The controller of our bench press is a plastic box, 113 mm wide and 181 high. It must stand upright on the steel top plate, with its lower edge 1.5 above it. Design the support, which also has to connect the mains earth to the frame.

Take x from the middle of the box's flat back, and heights from the plate. Four M4 screws come through the back from inside, at x ±18 and heights 52 and 153, and reach 6 beyond it. At x 0, height 20, the back is open for an M4 earth stud on the support. A switch and cord grips take up the back beyond x ±25, and a socket takes it up above 160. Behind the box 80 is free. The plate is painted, and may be tapped.

A hand may push the box backward with 100 N at height 182. Oil mist and punching shocks are normal. Quantity: 300 a year.

With only 1.5 mm free under the box, the foot has to point to the rear. That makes the stand a plain angle, laser cut from 6.35 S235, bent once, and zinc plated, so that it resists rust and still conducts the earth current. The plate's paint would insulate it, so the plate must be bared to the steel under the foot before the stand is screwed down.

The upright is 48 wide and 159 high, which keeps it clear of switch, grips and socket. The box's screws come from inside, so the threads are in the stand. Its thickness takes the full 6 of each M4 screw, and nothing stands out behind.

The push bends the stand most where two screw holes weaken its foot: 100 x 179 / (37 x 6.35² / 6) = 72 N/mm2. In 3 mm sheet it would be 325, and S235 would yield.

The bend has an inner radius of 10. Its outer curve ends 16.4 above the plate, so the stud's hole at 20 lies on flat metal. But the hole's edge is less than 2 from the bend, which would pull it out of round, so this hole is drilled after bending. The foot is 45 long, with two holes for M5 screws 28 behind the box, where their heads clear the bend.

CAD program (OpenSCAD, mm):

```openscad
// Controller stand. An angle behind the controller, which also takes the earth to the frame; the origin lies at its heel

$fn = 96;
eps = 0.01;

M4_D = 4;        // major diameter
M5_CLEAR = 5.5;  // clearance drill
BASE_T = 35;
DAYLIGHT = 405;
TOP_T = 30;
TOP_UNDER = BASE_T + DAYLIGHT;
DECK = TOP_UNDER + TOP_T;  // upper face of the top plate
SHEET_T = 6.35;  // 1/4 inch plate
CONTROL_Z = 562;
STAND_W = 48;
STAND_H = 159;
STAND_FOOT = 45;
STAND_BEND = 10;
STAND_CORNER = 4;
STAND_FOOT_HOLES = [for (x = [-15, 15]) [x, 28, 0]];
BACK_SCREWS = [for (v = [-40, 61], u = [-18, 18]) [u, v]];  // across and up from the middle of the box's back
STAND_THREADS = [for (s = BACK_SCREWS) [s[0], 0, CONTROL_Z + s[1] - DECK]];
EARTH_V = -72;
EARTH_ON_STAND = [0, 0, CONTROL_Z + EARTH_V - DECK];

// Points of a quarter bend about the common centre of both bend radii.
function bend(r, from, to) =
    let (c = STAND_BEND + SHEET_T, n = $fn / 4)
    [for (i = [0 : n]) let (a = from + (to - from) * i / n) [c + r * cos(a), c + r * sin(a)]];

module section() {
    polygon(concat(
        [[STAND_FOOT, 0], [STAND_FOOT, SHEET_T]],
        bend(STAND_BEND, 270, 180),
        [[SHEET_T, STAND_H], [0, STAND_H]],
        bend(STAND_BEND + SHEET_T, 180, 270)
    ));
}

// Outline of one leg, with its two free corners rounded.
module leg(length) {
    hull() {
        translate([-STAND_W / 2, -eps])
            square([STAND_W, length - STAND_CORNER + eps]);
        for (x = [-1, 1])
            translate([x * (STAND_W / 2 - STAND_CORNER), length - STAND_CORNER])
                circle(STAND_CORNER);
    }
}

module bore(d, z0, z1) {
    translate([0, 0, z0 - eps])
        cylinder(d = d, h = z1 - z0 + 2 * eps);
}

module stand() {
    difference() {
        intersection() {
            rotate([90, 0, 90])
                linear_extrude(STAND_W + 2 * eps, center = true)
                    section();
            // corners of the foot
            translate([0, 0, -eps])
                linear_extrude(STAND_H + 2 * eps)
                    leg(STAND_FOOT);
            // corners of the upright
            translate([0, STAND_FOOT + eps, 0])
                rotate([90, 0, 0])
                    linear_extrude(STAND_FOOT + 2 * eps)
                        leg(STAND_H);
        }
        for (at = STAND_FOOT_HOLES)
            translate(at)
                bore(M5_CLEAR, 0, SHEET_T);
        for (at = concat(STAND_THREADS, [EARTH_ON_STAND]))
            translate(at)
                rotate([-90, 0, 0])
                    bore(M4_D, 0, SHEET_T);
    }
}

stand();
```
